- Job: close the underside of a robot arm's round base, which holds wiring, against water to IP67 (taken as 1 m of water).
- Datum: the base's foot plane, z = 0, up into the base.
- The base has a recess 158 mm across and 4 mm deep. Six M3 threads lie in its floor on a 150 mm circle, evenly spaced, the first 30° from the X axis.
- Inside the screws, a foam gasket from 136 to 144 mm across lies in a step 1 mm deeper. It is 1.5 mm thick when free.
- The foot stands on a flat plate, so nothing may reach below z = 0. The M3 button heads are 1.65 mm high.
- It comes off for access to plugs and earth screws.
- 2,000 a year.

The lid only has to stay flat on its gasket, so a plain disc of 5052-H32 sheet, laser cut and tumbled, is enough. It needs no bends and no tool.

It is 157 mm across, which leaves 0.5 mm all round in the recess. Six 3.4 mm holes match the threads. The rim rests metal to metal on the recess floor, so the step sets the gasket's squeeze at 1.5 to 1 mm, however hard the screws are driven.

Thickness is 1.5 mm. One metre of water presses with 0.01 MPa. On a free span of 72 mm radius that gives 1.24 × 0.01 × 72² / 1.5² = 29 MPa, well within this alloy. The base's rim carries that pressure, not the screws.

The lid's underside lies 4 − 1.5 = 2.5 mm above the foot plane. The button heads take 1.65 of that and clear the plate by 0.85 mm.

CAD program (CadQuery, mm):

```python
"""Bottom lid. z = 0 is its underside, which lies 2.5 above the base's foot plane; +z points up into the base."""

import cadquery as cq

LID_R = 78.5
LID_T = 1.5
LID_SCREW_R = 75

CLEAR = {3: 3.4, 4: 4.5, 5: 5.5, 6: 6.6, 8: 9}

result = (
    cq.Workplane("XY")
    .circle(LID_R)
    .extrude(LID_T)
    .faces(">Z")
    .workplane(origin=(0, 0, LID_T))
    .polarArray(LID_SCREW_R, 30, 360, 6)
    .hole(CLEAR[3])
)
```
